- White trim on the back of a black prosthetic hand. It hides two cover screws and must come off for service without marks.
- Datum: wrist seam and the hand's centreline.
- Screws: 55 mm from the seam, 18.5 mm to each side, heads 4.5 mm across.
- Toward the wrist lies a button plate. Its edge is 22.5 mm from the seam on the centreline, 16 mm at 13.6 mm to each side, and 8 mm at 16.7 mm.
- Toward the fingers a rubber strip begins at 62.3 mm.
- The cover under it is curved both ways, 2 mm thick, and can give up 0.9 mm of that for a recess.
- For lifting the trim, the cover has a fingernail scoop 0.9 mm deep, its middle 32 mm from the seam and 28 mm toward the index finger.
- A radio aerial lies underneath, 29 mm from the seam and 17 mm to one side.
- Knocks, sweat, sleeves that catch. 200 a year.

The aerial rules out metal, and the double curve rules out flat sheet. I sinter the panel in PA12, standing on edge so that it doesn't warp, then smooth it and lacquer it white.

It is 1.2 mm thick. Of that 0.8 mm sits in the recess on a 0.1 mm layer of transfer tape, and 0.4 mm stands proud. The recess takes side knocks and places the panel, so the tape only has to hold it down and can be peeled. The panel's edge runs through the cover's scoop, which bares it down to about its underside. As drawn, a fingernail still can't lift it: only the 0.1 mm of tape lies below, and the bared edge leans back, so a nail slides up it. The underside must get a bevel there, 10 mm long, 0.6 mm deep at the edge and running out 3 mm further in, with no tape under it. That opens about 0.5 mm for the nail, leaves 0.6 mm of panel at the edge, and keeps blades off the lacquer. With so little standing out, a sleeve slides over it.

The outline is a smooth rounded shield, 56 mm wide. It reaches from 23.8 mm on the centreline to 59.5 mm from the seam, and its wrist-side corners run back beside the button plate to about 16 mm. Both screw heads lie just inside the edge, and black cover shows all round.

CAD program (build123d, mm):

```python
"""Back panel."""

import math
from bisect import bisect
from functools import cache
from build123d import *

X = Vector(1, 0, 0)


def polar(radius, angle):
    return Vector(radius * math.cos(math.radians(angle)), radius * math.sin(math.radians(angle)))


COARSE = {1.6: 0.35, 2: 0.4, 2.5: 0.45, 3: 0.5, 4: 0.7}
BOND = 0.1
WRIST_D, SEAM = 49, 0.5
PALM_ROWS = [
    (-91, -15.7, 3, -37.8, 37.8, 4, 1.9, -5),
    (-84, -16.9, 9, -38.6, 38.1, 4, 1.9, -5),
    (-79, -17.6, 19, -39.2, 38.2, 4, 1.85, -5),
    (-72, -18.6, 20.7, -39.5, 38.1, 4, 1.85, -5),
    (-62, -19.8, 21, -39.2, 37.5, 3.9, 1.85, -5),
    (-50, -20.8, 22.3, -36.8, 36.2, 3.5, 1.95, -5),
    (-35, -22, 24, -33.5, 33.5, 3.2, 2.15, -3.5),
    (-20, -23, 24.5, -30, 30, 2.7, 2.1, -2),
    (-10, -23.7, 24.5, -27, 27, 2.3, 2, -1),
    (0, -WRIST_D / 2, WRIST_D / 2, -WRIST_D / 2, WRIST_D / 2, 2, 2, 0),
]
RECESS = 0.9
PROUD = 0.4
PANEL = [(-59.5, 0), (-58.8, 15), (-55.5, 24), (-46, 27.8), (-31, 26.6), (-18.5, 22.4), (-15.8, 18.8), (-18, 14), (-22.5, 7.3), (-23.8, 0)]  # x, z; one half


def heading(v):
    return math.degrees(math.atan2(v.Y, v.X))


def prism(face, start, end, plane=Plane.XY):
    """The face, drawn on the plane, from start to end along the plane's normal."""
    return Solid.extrude(plane.offset(start) * face, plane.z_dir * (end - start))


def half_section(*steps):
    """The section of a round piece about Z, from its corners (diameter, z)."""
    return Face(Wire.make_polygon([(d / 2, 0, z) for d, z in steps]))


def pitch_of(hole):
    return hole.pitch or COARSE[hole.d]


def pilot_of(hole):
    """Diameter and depth of the drill that goes ahead of a tap, reamer or boring head."""
    if hole.kind == "tap":
        return round(hole.d - pitch_of(hole), 2), hole.depth + 2 * pitch_of(hole) * bool(hole.end)
    if hole.kind == "ream":
        return round(hole.d - (0.1 if hole.d <= 3 else 0.2), 1), hole.depth + 0.55 * bool(hole.end)
    return hole.d - 0.5 * (hole.kind == "bore"), hole.depth


def drill(holes):
    """Cuts the holes into the part that is being built."""
    for hole in holes:
        mouth = [(hole.sink, 0), (hole.d, (hole.sink - hole.d) / 2)] if hole.sink else [(hole.d, 0)]
        d, depth = pilot_of(hole) if hole.end else (hole.d, hole.depth)
        ahead = [(d, hole.depth), (d, depth)] if depth > hole.depth else []
        point = d / 2 / math.tan(math.radians(hole.end / 2)) if 0 < hole.end < 180 else 0
        section = half_section((0, 0), *mouth, (hole.d, hole.depth), *ahead, (0, depth + point))
        add(Plane(hole.at, z_dir=hole.way) * Solid.revolve(section, 360, Axis.Z), mode=Mode.SUBTRACT)


def blend(rows, x):
    """The row at x, on curves that pass through the given rows and never overshoot them."""
    k = min(max(bisect([r[0] for r in rows], x) - 1, 0), len(rows) - 2)
    h = rows[k + 1][0] - rows[k][0]
    t, out = (x - rows[k][0]) / h, []
    for i in range(1, len(rows[0])):
        before, here, after = ((rows[j + 1][i] - rows[j][i]) / (rows[j + 1][0] - rows[j][0]) for j in (max(k - 1, 0), k, min(k + 1, len(rows) - 2)))
        p, q = (2 * rate * here / (rate + here) if rate * here > 0 else 0 for rate in (before, after))
        out.append((1 + 2 * t) * (1 - t) ** 2 * rows[k][i] + t * (1 - t) ** 2 * h * p + t * t * (3 - 2 * t) * rows[k + 1][i] + t * t * (t - 1) * h * q)
    return out


def steps(start, end, count):
    return [start + (end - start) * k / count for k in range(count + 1)]


def around(count):
    return steps(0, 360, count)[:-1]


class Skin:
    """A smooth surface along x through rows; nose and tail are the lengths over which its ends close."""

    def __init__(self, rows, nose=0, tail=0):
        self.rows = [r if len(r) > 5 else (*r, 2, 2, (r[1] + r[2]) / 2) for r in rows]
        self.start, self.end, self.nose, self.tail = rows[0][0], rows[-1][0], nose, tail

    def point(self, x, angle, inset=0):
        if inset:
            return self.point(x, angle) - self.normal(x, angle) * inset
        y0, y1, z0, z1, low, high, mid = blend(self.rows, x)
        c, s, _ = polar(1, angle)
        n = high if c > 0 else low
        reach = (abs(c) ** n + abs(s) ** n) ** (-1 / n)
        into = max(self.nose and 1 - (x - self.start) / self.nose, self.tail and 1 - (self.end - x) / self.tail, 0)
        deep, wide = math.sqrt(1 - into**2), (1 - into**low) ** (1 / low)
        return Vector(x, mid + c * reach * deep * (y1 - mid if c > 0 else mid - y0), (z0 + z1) / 2 + s * reach * wide * (z1 - z0) / 2)

    def normal(self, x, angle):
        return (self.point(x, angle + 0.5) - self.point(x, angle - 0.5)).cross(self.point(x + 0.01, angle) - self.point(x - 0.01, angle)).normalized()

    def under(self, p, inset=0):
        """The point of the skin on the line from its middle through p."""
        y0, y1, z0, z1, _, _, mid = blend(self.rows, p.X)
        return self.point(p.X, heading(Vector((p.Y - mid) / (y1 - mid if p.Y > mid else mid - y0), (2 * p.Z - z0 - z1) / (z1 - z0))), inset)

    def seat(self, x, angle):
        """The plane that touches the skin there, its z pointing out."""
        out = self.normal(x, angle)
        return Plane(self.point(x, angle), x_dir=X - out * out.X, z_dir=out)

    def solid(self, inset=0, span=None, count=12, points=32):
        """The body, less inset all round (a number, or a function of the place)."""
        first, last = span or (self.start + self.nose, self.end - self.tail)
        closing = [math.sin(math.radians(a)) for a in (18, 35, 51, 66, 80)]
        crowd = 0 if self.nose or self.tail else 0.11  # sections crowd toward open ends, where a loft would ripple
        stations = [first + (last - first) * (t - crowd * math.sin(2 * math.pi * t)) for t in steps(0, 1, count)]
        xs = [first - self.nose * c for c in closing[::-1] if self.nose] + stations + [last + self.tail * c for c in closing if self.tail]
        hoops = [[self.point(x, a, inset(self.point(x, a)) if callable(inset) else inset) for a in around(points)] for x in xs]
        for k in (0, -1):
            level = xs[k] if span else sum(p.X for p in hoops[k]) / points
            hoops[k] = [Vector(level, p.Y, p.Z) for p in hoops[k]]
        return Solid.make_loft([hoop(h) for h in hoops])


def hoop(points):
    return Wire([Edge.make_spline(points, periodic=True, parameters=list(range(len(points) + 1)))])


def largest(shape):
    return max(shape.solids(), key=lambda s: s.volume)


PALM = Skin(PALM_ROWS)
BACK = Plane.XZ  # outlines (x, z) seen on the back of the hand; its normal is -y


def mirrored(half):
    """An outline that is symmetric about its first axis, from one half."""
    return half + [(p[0], -p[1], *p[2:]) for p in half[::-1] if p[1]]


@cache
def palm_form(inset=0):
    return PALM.solid(inset, (PALM.start - inset, -SEAM + inset), count=24, points=40)


def curve(half):
    """A smooth closed outline from one half."""
    return Face(Wire([Edge.make_spline([Vector(p) for p in mirrored(half)], periodic=True)]))


def panel_outline(grow=0):
    centre = (PANEL[0][0] + PANEL[-1][0]) / 2
    return curve([(x + math.copysign(grow, x - centre), z and z + grow * (z / 13 - 1)) for x, z in PANEL])


def raised(outline, start, end, proud):
    """The hand within an outline, grown by what an inlay stands proud."""
    return palm_form(-proud) & prism(outline, start, end, BACK)


form = raised(panel_outline(), 8, 30, PROUD)
holes = ()

with BuildPart() as part:
    add(largest(form - palm_form(RECESS - BOND)))
    drill(holes)

result = part.part
```
